- The cradle of an underwater vehicle grips this stud to keep the stern from rolling and sliding.
- Datum: the aft of two M4 screw holes, and the flat on the fin's top; plus is forward and up.
- The flat runs from −46 to +106. It is at least 23 wide up to +92, and then narrows to a point. The second hole is at +78. The threads begin 24 below the flat and are 11 deep.
- The latch takes a head 44 long and 22 wide, centred at +40, with its top at +36. It hooks under both ends of the head, and needs a neck no longer than 37 between +17 and +20.
- Load: 500 N on the head, from any side.
- Sea water, and steel jaws. Six a year.

Steel jaws would soon bruise aluminium, and the stud lives in the sea, so it is milled from 316 stainless: one side profile, 22 mm wide, then two holes.

The side load decides the foot. 500 N at the top, 36 mm up, tips the stud about an edge 11 mm from the screws, which pull with 1.6 kN together. If the jaw bears at the head's end, one screw takes 1.3 kN of that, or 150 MPa in an M4. That is acceptable for stainless screws.

The foot is 152 long and 13 thick, and slopes down to 4 at both ends so that little can catch; in front its corners overhang the flat's tip. M4 × 40 screws, sunk 6 mm into it, get nearly 9 mm of thread. The head overhangs its 36 mm neck by 4 at each end, on 45° undersides that an ordinary angled cutter reaches. The profile's upper corners are rounded to 4.

The model, in CadQuery:

```python
"""Guide stud. y is forward and z up; the brief's datum, the aft hole on the fin's flat, lies at y = 376, z = 269."""

import cadquery as cq

STUD_Y, STUD_SEAT, STUD_W, STUD_SCREW_Y = (330, 482), 269, 22, (376, 454)
STUD_HEAD_Y, STUD_TOP, STUD_BASE, STUD_TOE, STUD_SCREW_SEAT = (394, 438), 305, 282, 4, 276

(aft, front), (back, fore) = STUD_Y, STUD_HEAD_Y
side = [
    (aft, STUD_SEAT), (front, STUD_SEAT), (front, STUD_SEAT + STUD_TOE), (front - 18, STUD_BASE),
    (fore - 4, STUD_BASE), (fore - 4, STUD_BASE + 9), (fore, STUD_BASE + 13), (fore, STUD_TOP),
    (back, STUD_TOP), (back, STUD_BASE + 13), (back + 4, STUD_BASE + 9), (back + 4, STUD_BASE),
    (aft + 28, STUD_BASE), (aft, STUD_SEAT + STUD_TOE),
]

stud = (
    cq.Workplane("YZ")
    .polyline(side)
    .close()
    .extrude(STUD_W / 2, both=True)
    .edges("|X")
    .filter(lambda e: e.Center().z > STUD_BASE - 1)
    .fillet(4)
)

result = (
    stud.copyWorkplane(cq.Workplane("XY", origin=(0, 0, STUD_BASE)))
    .pushPoints([(0, y) for y in STUD_SCREW_Y])
    .cboreHole(4.5, 8, STUD_BASE - STUD_SCREW_SEAT)
)
```
